A rice tub and the hopper above it stand on this part, on top of a machine's two side walls. Both lift off by hand.

Datum: the middle of the hopper in plan, at the walls' top; y to the rear.
- M4 nuts in the walls at x ±134, y −128, 156 and 172. The rear four also hold a motor bracket.
- The tub hangs by its rim, 78 mm up, 304 × 416 mm outside. Just above wall level its body is 186 mm wide, from y −170 to 140.
- A heater 130 mm wide stands close behind the tub and reaches 21 mm up; at wall level its back is at y 145. Its bracket, 246 mm wide, is lowered in from above, through this part.
- The hopper's skirt, 308 × 420 mm inside at its foot, passes outside this part.
- Four lugs in the skirt, 14 mm wide, at y −130 and 85, come to rest 57.7 mm up.
- A spindle with a 24 mm head is pulled out by hand through the rear, about 50 mm up.
- Two M8 switches stand at x −34, y −191.5 and x 34, y 191.5.
- Load: 10 kg of rice. Steam. 200 a year.

The part is a shallow open box: a floor to screw down and a wall whose top edge carries the tub. At 200 a year an injection mould this large would not pay, so I vacuum form it from ABS with a 3 mm wall and rout the openings.

The wall leans outward by 1.3° so that it leaves the tool, and its corners have a 12 mm radius. At the top it measures about 296 × 408 mm, which stays inside the hopper's skirt and under the tub's rim. Its edge runs nearly all round, so 10 kg is a light load.

The floor opening is 248 × 324 mm and passes the tub with 7 mm to spare at front and rear. The heater stands in the rear gap and leaves 2 mm of it. The width lets the heater's bracket through with 1 mm on each side. Four notches 24 mm wide take the lugs, with 5 mm on each side for easy placing. A 54 mm notch in the rear wall lets fingers grip the spindle's head. Screw and switch holes are drilled in a jig.

The model, in CadQuery:

```python
"""Hopper seat."""

import cadquery as cq

SIDES = (-1, 1)  # of a pair, the first copy is the left one
CLEAR = {3: 3.4, 4: 4.5, 5: 5.5, 6: 6.6, 8: 9.0, 10: 10.5}
TOWER_TOP = 544
WALL = 3  # of the vacuum-formed shells
HOPPER_Y = 343
LID_SWITCH_AT = (34, 191.5)
LID_SWITCHES = [(s * LID_SWITCH_AT[0], HOPPER_Y + s * LID_SWITCH_AT[1]) for s in SIDES]
SEAT_HALF, SEAT_TOP, SEAT_DRAFT, SEAT_CORNER = (146.3, 202), 622, 1.3, 12
SEAT_OPENING, SEAT_SCREWS = (124, 166, 490), [(s * 134, y) for y in (215, 499, 515) for s in SIDES]  # the rear four also hold the motor bracket
LUG, LUG_Y, HOPPER_RISE = (12, 14, 16), (-130, 85), 23.3  # turned round, the lugs miss their notches and the hopper stands higher
SEAT_NOTCH = (54, 578)  # in its rear wall, for the fingers that pull the spindle
TUB_TOP = SEAT_TOP + WALL
LUG_Z = TUB_TOP - HOPPER_RISE


def rounded(width, depth, corner, points=((0, 0),)):
    """Rectangles with rounded corners, centred on the points."""
    return cq.Sketch().push(list(points)).rect(width, depth).reset().vertices().fillet(corner).reset()


def holes(points, d):
    """Cutters for holes through the floor."""
    return cq.Workplane("XY").pushPoints([(x, y - HOPPER_Y) for x, y in points]).circle(d / 2).extrude(WALL)


def seat_body(grow):
    """About the middle of its underside, 1 mm too tall for trimming."""
    inset = WALL - grow
    return (
        cq.Workplane("XY", origin=(0, 0, inset))
        .placeSketch(rounded(2 * (SEAT_HALF[0] - inset), 2 * (SEAT_HALF[1] - inset), SEAT_CORNER - inset))
        .extrude(SEAT_TOP - TOWER_TOP - inset + 1, taper=-SEAT_DRAFT)
        .faces("<Z")
        .edges()
        .fillet(2 + grow)
    )


LUGS = [(s, y) for s in SIDES for y in LUG_Y]


def lug_notches(x):
    """The notches for the hopper's lugs, in plan, open outward from x."""
    return rounded(24, LUG[1] + 10, 5.5, [(s * (x + 12), y) for s, y in LUGS])


def seat_opening():
    half, y0, y1 = SEAT_OPENING
    return rounded(2 * half, y1 - y0, 12, [(0, (y0 + y1) / 2 - HOPPER_Y)])


def seat_notch():
    """In plan."""
    return rounded(SEAT_NOTCH[0], 26, 5.5, [(0, SEAT_HALF[1] + 2)])


result = (
    seat_body(WALL)
    .cut(seat_body(0))
    .intersect(cq.Workplane("XY").box(400, 500, SEAT_TOP - TOWER_TOP, centered=(True, True, False)))
    .cut(cq.Workplane("XY").placeSketch(seat_opening()).extrude(WALL))
    .cut(cq.Workplane("XY", origin=(0, 0, LUG_Z - TOWER_TOP)).placeSketch(lug_notches(138)).extrude(HOPPER_RISE))
    .cut(holes(SEAT_SCREWS, CLEAR[4]))
    .cut(cq.Workplane("XY", origin=(0, 0, SEAT_NOTCH[1] - TOWER_TOP)).placeSketch(seat_notch()).extrude(SEAT_TOP))
    .cut(holes(LID_SWITCHES, 8.5))
)
```
